A camera ball pitches on a motor at one side and on this journal at the other. The journal also limits the travel. Heights count outwards from the ball's inner frame.

- Frame: an 11 mm pilot bore and four M2 threads at the corners of a 10 × 25 mm rectangle.
- Bearing: 10 × 15 × 4 mm, from 15.5 to 19.5. Its inner ring reaches 11.8 mm diameter and will be bonded.
- Stop: a fixed 3 mm pin, 10.3 mm ahead of the axis, with its end at 13.2. The ball turns 30° up and 90° down and must stop 5° beyond each.
- The fixed side ring begins at 15.2.
- A 1.5 mm cable runs through along the axis.
- Worst load: 100 N at the ball's rim, 57.5 mm from the axis. That is 5.75 N m against the pin, whose push also crosses the bearing, or 100 N across the bearing while the ball is off its stops.
- Rain. 300 a year.

The pin strikes with 5.75 / 0.0103 = 560 N in a wet place, so this is stainless 303, turned in one piece.

The bearing sits 3.5 mm from the pin's middle and some 80 mm from the motor's bearings, so it takes nearly all of that push. With its share of the knock itself, it carries about 490 to 580 N. The journal bears that easily, but a 6700's static rating is only about 435 N, so such a knock can dent the races. Turn the ball by hand after one, and change the bearing if it runs rough.

A 32 mm flange, 2.4 mm thick, takes the four screws, and a 10.95 mm spigot centres it. A 12 mm neck leads out to the stop disc. With its 7 mm bore for the cable, the neck sees only 19 MPa in torsion.

The disc is 23 mm across and 2.5 mm thick, from 12.2 to 14.7, so the pin overlaps it by 1.5 mm and the side ring stays clear by 0.5. It may not be much larger, or the screw heads could not pass its edge. Its notch spans 147°: 120° of travel, 5° at each end, and the pin's own width.

An 11.6 mm shoulder touches only the bearing's inner ring. The journal is 9.98 mm, which leaves a film for the bond.

CAD program (FreeCAD, mm):

```python
"""Trunnion. The idler's hollow journal; the notch in its disc is the pitch stop."""

import FreeCAD as App
import Part
from FreeCAD import Vector
from math import asin, degrees

PITCH_UP = 30
PITCH_DOWN = 90
OVERRUN = 5
CLEAR = {1.6: 1.8, 2: 2.2, 2.5: 2.7}
PLAY = 0.05
EDGE = 0.3
BOND = 0.02                                  # play of a bearing ring that is bonded or floats, and of a dowel
PIN_D = 3
SMALL = dict(bore=7, pilot=11, shaft=10, width=4, land=0.9)        # two 6700 bearings
PILOT_H = 1
TRUNNION_FLANGE, TRUNNION_T, TRUNNION_NECK, STOP_DISC, STOP_LOW, STOP_TOP = 32, 2.4, 12, 23, 12.2, 14.7
TRUNNION_SCREWS = (10, 25)
IDLER_LOW = 15.5
PITCH_PIN = 10.3


def corners(width, length):
    return [(i * width / 2, j * length / 2) for i in (-1, 1) for j in (-1, 1)]


def section(*points):
    """A half section through (radius, height) or (radius, height, chamfer)."""
    places = [Vector(p[0], 0, p[1]) for p in points]
    outline = []
    for i, p in enumerate(points):
        here = places[i]
        if len(p) == 3:
            for other in (places[i - 1], places[(i + 1) % len(places)]):
                way = (other - here).normalize()
                outline.append(here + way * p[2])
        else:
            outline.append(here)
    return Part.Face(Part.makePolygon(outline + [outline[0]]))


def sector(inner, outer, start, end, low, height):
    """A ring sector between two angles."""
    base, up = Vector(0, 0, low), Vector(0, 0, 1)
    ring = Part.makeCylinder(outer, height, base, up, end - start)
    ring = ring.cut(Part.makeCylinder(inner, height, base, up))
    return ring.rotated(Vector(0, 0, 0), up, start)


def abutment(m):
    """The radius of a shoulder that touches only a bearing's inner ring."""
    return m["shaft"] / 2 + m["land"] - 0.1


def trunnion_section():
    bore, seat = SMALL["bore"] / 2, (SMALL["shaft"] - BOND) / 2
    pilot, neck = (SMALL["pilot"] - PLAY) / 2, TRUNNION_NECK / 2
    top = IDLER_LOW + SMALL["width"]
    return section((bore, -PILOT_H, EDGE), (pilot, -PILOT_H, EDGE), (pilot, 0), (TRUNNION_FLANGE / 2, 0), (TRUNNION_FLANGE / 2, TRUNNION_T),
                   (neck, TRUNNION_T), (neck, STOP_LOW), (STOP_DISC / 2, STOP_LOW), (STOP_DISC / 2, STOP_TOP), (abutment(SMALL), STOP_TOP),
                   (abutment(SMALL), IDLER_LOW), (seat, IDLER_LOW), (seat, top, EDGE), (bore, top, EDGE))


more = OVERRUN + degrees(asin(PIN_D / 2 / PITCH_PIN))
trunnion = trunnion_section().revolve(Vector(0, 0, 0), Vector(0, 0, 1), 360)
trunnion = trunnion.cut(sector(PITCH_PIN - PIN_D / 2 - 0.4, STOP_DISC, -90 - PITCH_UP - more, -90 + PITCH_DOWN + more,
                               STOP_LOW, STOP_TOP - STOP_LOW))
for x, y in corners(*TRUNNION_SCREWS):
    trunnion = trunnion.cut(Part.makeCylinder(CLEAR[2] / 2, TRUNNION_T, Vector(x, y, 0)))

result = trunnion.removeSplitter()
Part.show(result)
```
